Please design the bracket that holds a servo behind a drone's firewall. The same part serves twice: upright for the nose-wheel steering, and on its side for the throttle.

The datum is the servo's output shaft, where it crosses the mounting face. The firewall is 12 mm plywood, which may be slotted; its rear face is 63 mm ahead of the datum. The servo's body is 40 x 20 mm, with its middle 10 mm from the shaft towards the firewall, and it hangs 27 mm below the mounting face. Its four fixing holes form a 48 x 10 mm rectangle about the same middle, for 2.9 mm tapping screws.

The steering rod starts at the servo's arm, 21.5 mm above the mounting face and, with the wheel straight, 25 mm to one side of the shaft. It runs forward and climbs about 10°, so it passes through the firewall some 33 mm above the mounting face. The shaft turns with 7 N m at most. At full lock the arm has turned 59°, which leaves that torque a lever of just under 12 mm, so the rod pushes or pulls with up to about 600 N. The engine bolted to that firewall shakes it constantly. Volume is 24 a year.

The rod's force tries to tip the bracket and to twist it sideways, so what matters is its root in the firewall. I use a flat shelf of 12 mm birch plywood, laser-cut, with a 30 mm wide tab that passes through all 12 mm of the firewall and is glued there. Shoulders on both sides of the tab butt against the rear face.

At full lock the force starts 27.5 mm above the shelf's mid-plane and 42 mm behind the firewall. As the rod climbs, it passes just over 34 mm from the tab's root, so it bends the tab with nearly 21 N m, or just under 29 MPa. It also passes 15 mm to one side of the root's middle, which bends the tab edgewise with nearly 9 N m and adds just under 5 MPa. Together with the direct pull, that is about 35 MPa, while 12 mm birch plywood is rated for about 43 MPa along its face grain.

So the face grain must run along the tab. A 9 mm shelf would be too thin: its tab would bear over 55 MPa, against a rated 45 MPa. I ask the firewall's designer for two slots of 30.2 x 12.2 mm, which leave 0.1 mm all round the tab for the glue.

The pocket is 41 x 21 mm, half a millimetre clear all round the body. The shelf is 44 mm wide, which leaves 11.5 mm beside the pocket. The pilot holes are 2.0 mm, and the 12 mm thickness gives the screws their grip.

CAD program (CadQuery, mm):

```python
"""Servo shelf. Tabbed into the firewall, for the steering servo and for the throttle servo."""

import cadquery as cq

SHELF = 12  # birch plywood, with its face grain along x, as the tab points
SLAB = 12
PILOT = {2.2: 1.6, 2.9: 2.0, 3.5: 2.5}  # pilot holes for tapping screws
TAB = 30
SERVO_BODY = (40, 20)
SERVO_SHAFT = 10
SERVO_HOLES = (48, 10)


def panel(x0, x1, y0, y1):
    """A rectangular panel of the shelf's thickness, by its limits."""
    return (
        cq.Workplane("XY")
        .moveTo((x0 + x1) / 2, (y0 + y1) / 2)
        .rect(abs(x1 - x0), abs(y1 - y0))
        .extrude(-SHELF)
    )


def servo_pocket(body):
    """Cuts a servo's pocket and pilot holes in the body, about its shaft."""
    return (
        body.moveTo(SERVO_SHAFT, 0)
        .rect(SERVO_BODY[0] + 1, SERVO_BODY[1] + 1)
        .cutBlind(-SHELF)
        .moveTo(SERVO_SHAFT, 0)
        .rect(*SERVO_HOLES, forConstruction=True)
        .vertices()
        .circle(PILOT[2.9] / 2)
        .cutBlind(-SHELF)
    )


shelf = panel(-24, 75 - SLAB, -22, 22).union(panel(0, 75, -TAB / 2, TAB / 2))

result = servo_pocket(shelf)
```
